Front end of a swing cylinder on a rock breaker: the ring between barrel and gland. Two per machine, 120 a year.

Datum is the barrel's front end face. Behind it the barrel is turned to 99.5 mm outside, and your piece may reach up to 20 mm over it; its bore is 80 mm, with a lead-in 0.25 mm deep and 1 mm long at that end. Ahead, the gland's 79.9 mm spigot fills the bore from 38 to 70 mm, with an O-ring at 48 to 53 mm. From 0 to 35 mm the gland is only 64 mm across, so oil can stand round it. Its flange, 130 mm in diameter, seats at 70 mm. It has six 11 mm holes on a 106 mm circle.

A DN12 hose with a G 1/2 stud enters from the side. At assembly the piston's seal, 81.8 mm across when free, is pushed through from the front and must not be cut. Pressure is 200 bar, with reliefs at 230.

At 230 bar the oil pushes the gland off with 23 × 3,436 mm² = 79 kN, or 13 kN for each of six M10 screws. They need real thread, so the wall is thick: 130 mm outside, 80 mm bore, and threads 22 mm deep.

The piece is turned from S355 hollow bar, 90 mm long. Its 99.6 mm socket takes 20 mm of barrel and is welded to it, and the bore continues the barrel's.

The port sits 18 mm ahead of the barrel's end, in the middle of the oil space round the gland's nose. It is tapped 15 mm deep from a flat milled 4 mm into the outside. Its inner edge would cut the piston seal, so the bore is opened to 83 mm there, with 4 mm tapers back to size. The relief ends before the gland's spigot begins. A similar taper at the front mouth squeezes the seal in.

The model, in FreeCAD:

```python
"""Swing collar. z = 0 is its rear end, 20 mm behind the barrel's front end face; the gland's flange seats at z = 90."""

import math
import FreeCAD as App
import Part
from FreeCAD import Vector

THREADS = {
    "M10": (10, 1.5, 8.5),
    "G1/2": (21, 1.814, 19),  # ISO 228 oil ports
}
DOWN = Vector(0, 0, -1)
LEFT = Vector(-1, 0, 0)
PLAY = 0.1
LEAD = 1
BORE, TUBE, HEAD = 80, 100, 130
SPIGOT, SOCKET = 70, 20
SCREW, SCREWS, CIRCLE = "M10", 6, 106
CAP_FLAT = 4
HEAD_PORT = 18
SEAL_LEAD, RELIEF_AT = (1.5, 4), (6, 30)  # ISO 5597 lead-in: depth, length; the collar's relief round its port, from the barrel's end
BARREL_SKIM = 0.5


def turned(*points):
    """A turned piece, from the (diameter, z) points of half its section."""
    corners = [Vector(d / 2, 0, z) for d, z in points]
    half = Part.Face(Part.makePolygon(corners + corners[:1]))
    return half.revolve(Vector(0, 0, 0), Vector(0, 0, 1), 360)


def tapped(at, along, thread, thread_depth, depth=0):
    """What drill and tap take away: the hole ends in the drill's point."""
    major, pitch, core = THREADS[thread]
    depth = depth or round(thread_depth + 3 * pitch)
    point = core / 2 / math.tan(math.radians(59))
    hole = turned((0, -1), (major, -1), (major, thread_depth), (core, thread_depth), (core, depth), (0, depth + point))
    return hole.transformed(App.Placement(at, App.Rotation(Vector(0, 0, 1), along)).toMatrix())


def gland_screws(z):
    angles = [math.radians((k + 0.5) * 360 / SCREWS) for k in range(SCREWS)]
    return [Vector(CIRCLE / 2 * math.cos(a), CIRCLE / 2 * math.sin(a), z) for a in angles]


collar_face = HEAD / 2 - CAP_FLAT  # from the axis to the flat of the port
top, socket, (deep, long) = SOCKET + SPIGOT, TUBE - BARREL_SKIM + PLAY, SEAL_LEAD
wide = BORE + 2 * deep

# The piston's seal passes the port untouched, and is led back to the bore's size before the barrel.
low, high = [SOCKET + z for z in RELIEF_AT]
collar_relief = [(BORE, high + long), (wide, high), (wide, low), (BORE, low - long)]

head = turned((socket + 2 * LEAD, 0), (HEAD - 8, 0), (HEAD, 14), (HEAD, top - LEAD), (HEAD - 2 * LEAD, top), (wide, top), (BORE, top - long),
              *collar_relief, (BORE, SOCKET), (socket, SOCKET), (socket, LEAD))
head = head.cut(Part.makeBox(10, HEAD, top, Vector(collar_face, -HEAD / 2, 0)))

collar_holes = [tapped(Vector(collar_face, 0, SOCKET + HEAD_PORT), LEFT, "G1/2", 15, 26)]
collar_holes += [tapped(at, DOWN, SCREW, 2 * THREADS[SCREW][0] + 2) for at in gland_screws(top)]
for hole in collar_holes:
    head = head.cut(hole)

result = head.removeSplitter()
Part.show(result)
```
